- Middle section of a tiller handle that folds in a Z for storage.
- Datum: midway between the two lower pivots; x across, z up the handle.
- Lower joint: pivots at x = ±86.5. Cupped plates outside each leg hold a 20 mm round from at least z = −35 to 48. M6 carriage bolts with 6 mm square necks enter from the inside.
- Upper joint: pivots at z = 306. Each leg carries a cupped plate on its inner side, with its flat back at x = ±94.1, 28.6 mm wide, from z = 238 to 354.
- For folding, with all joints loosened, each upper end must spring outward 4 mm at z = 286.
- Load: 35 Nm fore and aft on each leg at the lower pivot.
- The motor cover's top is at z = −230.
- Outdoors, damp shed. 50,000 a year.

Both legs should move as one, so I make them from a single tube, bent to a U with its cross bar at z = −93. The bar also holds the legs at their spacing when the lower joint's knobs draw them outward against the plates.

The tube is S355, 20 × 1.2 mm, with a section modulus of 314 mm³, so 35 Nm makes 111 MPa. Springing a leg out adds a second load: from the end of the bend at z = −39 to z = 286 is 325 mm, and if the bend stood rigid that would make 3 × 210,000 × 4 × 10 / 325² = 239 MPa. The cross bar bends too, so the real stress is lower, well inside the 355 MPa yield.

The top 116 mm of each leg is pressed shut against its outer side. That gives a flat 30.7 mm wide for the plate to be welded on. Both bends have a 54 mm radius and end clear of the lower plates' grip. The lower pivot holes are square on the inner wall, which stops the bolts turning. Powder coat keeps off rust.

The part in CadQuery (millimetres):

```python
"""Middle tube. The origin is the middle of the cross bar's axis, 93 mm below the brief's datum."""

from math import pi, sqrt
import cadquery as cq

TUBE_D = 20
TUBE_WALL = 1.2
LOWER_WALL = 1.5
TUBE_R = 54
DISH_L, DISH_T, TAPER_L = 116, 1.5, 1.2 * TUBE_D  # the dish is pressed apart and welded on a flattened end, not pressed into the tube itself
LOWER_X = 91
MIDDLE_X = LOWER_X - 2 * LOWER_WALL - DISH_T
LOWER_PIVOT = 550
UPPER_PIVOT = 856
OVERLAP = 48
MIDDLE_FOOT = 457
PIVOT_HOLE = 6.5


def oval(x, z, across, thick):
    """A rounded outline around (x, 0) at height z, thick along X and across along Y."""
    a, b, r = thick / 2, across / 2, thick / 2 - 0.02
    m = r * (1 - sqrt(0.5))
    return (
        cq.Workplane("XY", origin=(x, 0, z))
        .moveTo(-a, -b + r)
        .threePointArc((-a + m, -b + m), (-a + r, -b))
        .lineTo(a - r, -b)
        .threePointArc((a - m, -b + m), (a, -b + r))
        .lineTo(a, b - r)
        .threePointArc((a - m, b - m), (a - r, b))
        .lineTo(-a + r, b)
        .threePointArc((-a + m, b - m), (-a, b - r))
        .close()
    )


def flat_end(wall):
    """A tube's end at z = 0, pressed shut against its +X side, with the pivot hole."""
    side, width = TUBE_D / 2 - wall, pi * (TUBE_D - wall) / 2 + wall

    def taper(inset):
        tip = min(inset, wall - 0.35)
        round_end = oval(0, -DISH_L - TAPER_L, TUBE_D - 2 * inset, TUBE_D - 2 * inset)
        shut_end = oval(side, -DISH_L, width - 2 * tip, 2 * wall - 2 * tip)
        return cq.Workplane(obj=cq.Solid.makeLoft([round_end.val(), shut_end.val()], True))

    hole = (
        cq.Workplane("YZ", origin=(side, 0, -OVERLAP))
        .circle(PIVOT_HOLE / 2)
        .extrude(TUBE_D / 2, both=True)
    )
    return (
        taper(0)
        .cut(taper(wall))
        .union(oval(side, 0, width, 2 * wall).extrude(-DISH_L))
        .cut(hole)
    )


top = UPPER_PIVOT + OVERLAP - MIDDLE_FOOT
leg = top - DISH_L - TAPER_L

# Tube with both bends on the same radius
path = (
    cq.Workplane("XZ")
    .moveTo(-MIDDLE_X, leg)
    .lineTo(-MIDDLE_X, TUBE_R)
    .tangentArcPoint((TUBE_R, -TUBE_R))
    .lineTo(MIDDLE_X - TUBE_R, 0)
    .tangentArcPoint((TUBE_R, TUBE_R))
    .lineTo(MIDDLE_X, leg)
)
tube = (
    cq.Workplane(cq.Plane(origin=(-MIDDLE_X, 0, leg), xDir=(-1, 0, 0), normal=(0, 0, -1)))
    .circle(TUBE_D / 2)
    .circle(TUBE_D / 2 - TUBE_WALL)
    .sweep(path)
)

end = flat_end(TUBE_WALL).translate((MIDDLE_X, 0, top))
tube = tube.union(end).union(end.rotate((0, 0, 0), (0, 0, 1), 180))

# A round hole through both legs, square on their inner sides for the necks of the carriage bolts
pivot_z = LOWER_PIVOT - MIDDLE_FOOT
square_holes = cq.Workplane("XY", origin=(0, 0, pivot_z)).box(2 * MIDDLE_X, PIVOT_HOLE, PIVOT_HOLE)
round_holes = (
    cq.Workplane("YZ", origin=(MIDDLE_X, 0, pivot_z))
    .circle(PIVOT_HOLE / 2)
    .extrude(TUBE_D / 2 + 0.5)
)
tube = (
    tube.cut(square_holes)
    .cut(round_holes)
    .cut(round_holes.rotate((0, 0, 0), (0, 0, 1), 180))
)

result = tube
```
